Where a robot's wires leave their steel tube at the top of the mast, they turn sideways toward the arm. This part guides the tube's end and keeps the wires off its edge.

- It sits in a 10 mm hole through an aluminium spoke 7.5 mm thick. The spoke's underside is the datum.
- The tube is 5 mm outside and 4 mm inside, and comes from below to 4 mm above the datum. Its length may vary a little.
- The spoke, with this part in it, is lowered over the tube during assembly and lifted off for service.
- Five wires leave upward in a bundle 2.5 mm across.
- Tube, spoke and wires all turn together, so nothing slides in use.
- A moving shaft passes 2 mm from the tube, which must not swing.
- Class 1 air: no dust, no loose pieces.
- 300 are needed each year.

A sawn steel edge would cut into the insulation where the wires bend, so they should bend over plastic. PEEK is tough and sheds little. At 300 a year a mould isn't worth its cost, and the bush is turned from rod.

Its lower socket is 5.1 mm across and 5 mm deep. It holds the tube within 0.05 mm of centre, yet lets it slide in and out. The tube enters by 4 mm, so 1 mm is left for errors in its length.

Above the socket the bore narrows to 3.6 mm. That is less than the tube's 4 mm, so the metal edge stays hidden even with the tube to one side, and the 2.5 mm bundle still passes. A 0.4 mm chamfer breaks the mouth where the wires turn.

Outside it measures 9.95 mm, which leaves room for adhesive, and it is as long as the spoke is thick.

The model, in FreeCAD:

```python
"""Conduit bush. Bonded into the spider, it takes the conduit's upper end and covers its edge"""

import FreeCAD as App
import Part
from FreeCAD import Vector

BOND = 0.05  # taken off the outside diameter for adhesive, and added to the socket's radius so that the tube slides
LEAD_IN = 0.4
CONDUIT_D = 5
CONDUIT_SOCKET = 5
CONDUIT_MOUTH = 3.6
SPIDER_T = 7.5
SPOKE_HOLE_D = 10

bush = Part.makeCylinder((SPOKE_HOLE_D - BOND) / 2, SPIDER_T)
bush = bush.cut(Part.makeCylinder(CONDUIT_D / 2 + BOND, CONDUIT_SOCKET))
bush = bush.cut(Part.makeCylinder(CONDUIT_MOUTH / 2, SPIDER_T))

# Inner and outer rims of both end faces
rims = [e for e in bush.Edges if min(abs(e.CenterOfMass.z), abs(e.CenterOfMass.z - SPIDER_T)) < 1e-4]
bush = bush.makeChamfer(LEAD_IN, rims)

result = bush
Part.show(result)
```
